An operator pushes and pulls a prism slider inside a microscope tube by a rod through its side. Design the rod.

Measure from the slider's end face in its outermost place, outward positive. The slider has an M4 hole there, with 6 mm of thread, and moves 44 mm inward from that place. A plain polymer bush with a 5.06 mm bore sits in the tube's wall from 19 to 25 mm. The outer end takes a knob with an M3 hole, 6.3 mm of thread. With the slider fully in, fingertips need at least 10 mm between bush and knob. Allow for a 10 N sideways push, 4.5 mm beyond the rod's shoulder. Bare hands and alcohol wipes. 80 needed yearly.

Length first: 25 to the bush's end, 44 of travel and 10 for fingers make 79, so the shoulders are 80 mm apart. The 5 mm diameter is a sliding fit in the bush.

It is turned from 303 stainless, which stands hands and alcohol bare; tumbling and passivation are enough.

The inner end is an M4 stub 4 mm long, the outer one M3 and 5.5 mm long. Both have an undercut, so the shoulders pull up square against slider and knob.

The sideways push acts 59.5 mm outside the bush: 595 N mm there. At worst half of it carries through to the 3 mm undercut at the slider: 298/2.65 = 112 MPa, about half of what 303 yields at.

The part in CadQuery (millimetres):

```python
"""Prism rod."""

import cadquery as cq

PRISM_PITCH = 22
ROD_END = -146
PRISM_SLIDER = (70, (-33, 12), 41)

ROD_LENGTH = -PRISM_PITCH - PRISM_SLIDER[0] / 2 - ROD_END - 9


def make_prism_rod():
    return (
        cq.Workplane("XZ")
        .polyline([(0, -4), (1.5, -4), (2, -3.5), (2, -1.2), (1.5, -1.2), (1.5, 0), (2.5, 0), (2.5, ROD_LENGTH), (1.1, ROD_LENGTH), (1.1, ROD_LENGTH + 1.5),
                   (1.5, ROD_LENGTH + 1.5), (1.5, ROD_LENGTH + 5.1), (1.1, ROD_LENGTH + 5.5), (0, ROD_LENGTH + 5.5)])
        .close()
        .revolve(360, (0, 0, 0), (0, 1, 0))
    )


result = make_prism_rod()
```
